Four of these join a spraying drone's legs to its body plate, 2,400 a year. The datum is the point where the leg's axis meets the plate's underside.

The leg is a 20 mm tube that leans 15 degrees outward; its upper end stops 14 mm down its axis from the datum. Three M4 x 10 screws come down through the 2.5 mm plate on a 12 mm circle, one of them on the inboard side. The plate ends 9 mm outboard of the datum.

The shell's floor has its outer face 8.5 mm below the plate, with a 31 mm hole round the leg. A foam ring, 33 mm outside, closes that hole and needs something to rest on from below, outside the shell.

A hard landing pushes up with 116 N at the skid, 106 mm further out than the datum. Water and crop chemicals run down the legs.

Twelve newton metres (116 N x 0.106 m) arrive at a small bolted head, so the socket is solid metal there. I turn it from 6061-T6, then set it on an angle plate to face the head to 15 degrees and drill and tap it square to that face. Anodising protects it.

The body is 26 mm across. Its bore of 20.1 mm leaves a glue gap round the leg and takes 18 mm of it, with a wall of nearly 3 mm. The M4 threads are 8.6 mm deep for the 7.5 mm of screw that passes the plate. Under the deepest hole 2.6 mm of metal remains above the leg's bore. The head reaches 13.5 mm out, past the plate's edge at 9 mm. Levering on that edge, it pulls the inboard screw with about 570 N, or 65 MPa in an M4.

A 34 mm flange, 2 mm thick, carries the foam ring. It sits 13.5 mm down the axis, where its raised edge stays just below the level of the shell's outer face.

The model, in build123d:

```python
"""Leg socket."""

import math
from build123d import *

def sin(degrees):
    return math.sin(math.radians(degrees))


def cos(degrees):
    return math.cos(math.radians(degrees))


def circle_of(radius, angles):
    return [(radius * cos(a), radius * sin(a)) for a in angles]


DOWN = (Align.CENTER, Align.CENTER, Align.MAX)
M4_CORE = 3.3
BOND = 0.1
LEG_SPLAY = 15
LEG_D = 20
SOCKET_D, SOCKET_L, SOCKET_HEAD, FLANGE_D, FLANGE_Z, FLANGE_T = 26, 32, 14, 34, -13.5, 2
SOCKET_SCREWS, SOCKET_THREAD = circle_of(6, (90, 210, 330)), 8.6


def turned(points, axis=Axis.Z):
    """A solid of revolution from its half section: (radius, height) about Z, (length, radius) about X."""
    with BuildPart() as solid:
        with BuildSketch(Plane.XZ):
            Polygon(*points, align=None)
        revolve(axis=axis)
    return solid.part


SOCKET_OUTSIDE = [(SOCKET_D / 2, FLANGE_Z), (FLANGE_D / 2, FLANGE_Z), (FLANGE_D / 2, FLANGE_Z - FLANGE_T), (SOCKET_D / 2, FLANGE_Z - FLANGE_T), (SOCKET_D / 2, 1 - SOCKET_L), (SOCKET_D / 2 - 1, -SOCKET_L)]
SOCKET_INSIDE = [((LEG_D + BOND) / 2 + 0.5, -SOCKET_L), ((LEG_D + BOND) / 2, 0.5 - SOCKET_L), ((LEG_D + BOND) / 2, -SOCKET_HEAD), (0, -SOCKET_HEAD)]
SOCKET_RISE = 4

with BuildPart() as socket:
    add(turned([(0, SOCKET_RISE), (SOCKET_D / 2, SOCKET_RISE), *SOCKET_OUTSIDE, *SOCKET_INSIDE]))
    split(bisect_by=Plane(Rot(LEG_SPLAY, 0, 0)), keep=Keep.BOTTOM)
    with Locations(*[Rot(LEG_SPLAY, 0, 0) * Pos(x, y) for x, y in SOCKET_SCREWS]):
        Cylinder(2, SOCKET_THREAD, align=DOWN, mode=Mode.SUBTRACT)  # M4
        Cylinder(M4_CORE / 2, SOCKET_THREAD + 2, align=DOWN, mode=Mode.SUBTRACT)

result = socket.part
```
